An electrics tray on an outdoor machine needs a weatherproof roof that opens forward.

Datum: top front edge of the tray's rim, mid-width.
- The tray is 556 mm wide and 248 mm deep. Its rim is level for 131 mm, then falls 31 mm to the rear wall.
- A foam strip, 5 mm thick and squeezed by 1.5 mm, seals roof to rim.
- Separate gable plates close the sides, 558 mm apart inside.
- Two hinges at 170 mm each side seat 8 mm ahead of the tray. Their pins are 11.25 mm below the rim; each upper leaf has two M3 screws, 30 mm apart, 8.5 mm above the pin.
- Latch catches sit at 200 mm each side on a face 4 mm behind the tray.
- A bow handle with two M5 screws, 100 mm apart, goes near the rear.
- Rain and engine vibration; 300 a year.

Rain must run off without meeting a seam, so the roof is one sheet with three bends: front lip, ridge and rear lip. It follows the rim, flat in front and sloping 15 degrees to the rear, which keeps the foam evenly squeezed.

Both lips are 16 mm deep and hang 11 to 12 mm below the rim. Water drips off outside the tray. Their outer faces are 260 mm apart, where hinges and catches seat.

The sheet is 1.5 mm DC01, which folds cleanly and is light to lift; the bends stiffen it across its 558 mm. It is too thin for threads, so four 4.2 mm holes in the front lip take M3 clinch nuts for the hinges. The handle's screws come up from inside through two 5.5 mm holes on the slope, 24 mm from the rear edge, where a hand lifts with the longest lever about the hinges. These two holes lie inside the foam's ring, above the electrics, and the handle's bare feet don't keep rain out of them. So each foot is bedded in a bead of sealant before its screw is tightened, and bedded afresh whenever the handle has been off.

The part in build123d (millimetres):

```python
"""Lid, placed as on the machine: +x right, +y forward, z up. The brief's datum lies at (0, 247, 592)."""

import math
from build123d import *

SIDES = (-1, 1)  # left, right


def polar(centre, radius, angle):
    return (centre[0] + radius * math.cos(math.radians(angle)), centre[1] + radius * math.sin(math.radians(angle)))


def bearing_to(a, b):
    return math.degrees(math.atan2(b[1] - a[1], b[0] - a[0]))


def square(centre, across_u, across_v):
    return [(centre[0] + i * across_u / 2, centre[1] + j * across_v / 2) for j in SIDES for i in SIDES]


TUB_X = 278
BOX_L = 246
SKIRT_PLAY = 1
TRAY_REAR, TRAY_FRONT = -SKIRT_PLAY, BOX_L + SKIRT_PLAY  # outer faces of the tray's rear and front walls
LID_T = 1.5
LID_TOP = 597
LID_RIDGE = 115
LID_EAVE = 565
LID_LIP = 16
LID_GAP = 0.5
LIP_STEP, HINGE_BLOCK = 4, (14, 8)  # the rear lip's face stands 4 mm behind the tray, the front lip's 8 mm ahead of it
LID_X, LID_REAR, LID_FRONT = TUB_X + 1, TRAY_REAR - LIP_STEP, TRAY_FRONT + HINGE_BLOCK[1]
LID_ROOF = [(LID_FRONT, LID_TOP - LID_LIP), (LID_FRONT, LID_TOP), (LID_RIDGE, LID_TOP), (LID_REAR, LID_EAVE), (LID_REAR, LID_EAVE - LID_LIP)]
LID_SLOPE = bearing_to(LID_ROOF[3], LID_ROOF[2])
HINGE_X = 170
HINGE_D = 5
HINGE_HOLES = (30, 8.5)
HINGE = (LID_FRONT + HINGE_D / 2, LID_TOP - LID_LIP - LID_GAP / 2)
HINGE_SCREWS_XZ = [p for s in SIDES for p in square((s * HINGE_X, HINGE[1]), HINGE_HOLES[0], 2 * HINGE_HOLES[1])]
LID_NUTS_XZ = [p for p in HINGE_SCREWS_XZ if p[1] > HINGE[1]]
HANDLE_W = 100
HANDLE_FOOT = polar(LID_ROOF[3], 24, LID_SLOPE)
CLINCH = {3: (4.2, 6.3, 1.5), 4: (5.4, 7.9, 2), 5: (6.4, 8.7, 2), 6: (8.7, 11, 4)}  # self-clinching nuts: hole, body and height
CLEAR = {3: 3.4, 4: 4.5, 5: 5.5, 6: 6.6, 8: 9, 10: 11, 12: 13}


def upright(y, xz=(0, 0), way=-1):
    """A piece's z points backward (or forward), its y up."""
    return Plane((xz[0], y, xz[1]), x_dir=(-way, 0, 0), z_dir=(0, way, 0)).location


def folded(points, thickness, radius, plane=Plane.XY):
    """Section of a folded sheet: one face runs through the points, the metal lies to its left."""
    ways = [bearing_to(a, b) for a, b in zip(points, points[1:])]
    with BuildSketch(plane) as section:
        with BuildLine():
            ends = []
            for depth in (0, thickness):
                here = first = polar(points[0], depth, ways[0] + 90)
                for corner, a, b in zip(points[1:], ways, ways[1:]):
                    turn = (b - a + 180) % 360 - 180
                    hand = math.copysign(1, turn)
                    r = radius + thickness * (turn > 0)
                    centre = polar(polar(corner, -r * math.tan(math.radians(abs(turn) / 2)), a), hand * r, a + 90)
                    arc = [polar(centre, hand * r - depth, a - 90 + f * turn) for f in (0, 0.5, 1)]
                    Line(here, arc[0])
                    ThreePointArc(*arc)
                    here = arc[2]
                last = polar(points[-1], depth, ways[-1] + 90)
                Line(here, last)
                ends.append((first, last))
            for a, b in zip(*ends):
                Line(a, b)
        make_face()
    return section.sketch


HANDLE_PLACE = Pos(0, *HANDLE_FOOT) * Rot(LID_SLOPE, 0, 0)

with BuildPart() as part:
    extrude(folded(LID_ROOF, LID_T, LID_T, Plane.YZ), amount=LID_X, both=True)
    with Locations(*[HANDLE_PLACE * Pos(s * HANDLE_W / 2, 0) for s in SIDES]):  # the handle's feet, bedded in sealant, close these holes
        Hole(CLEAR[5] / 2, 2 * LID_T)
    with Locations(*[upright(LID_FRONT, p, 1) for p in LID_NUTS_XZ]):
        Hole(CLINCH[3][0] / 2, LID_T)

result = part.part
```
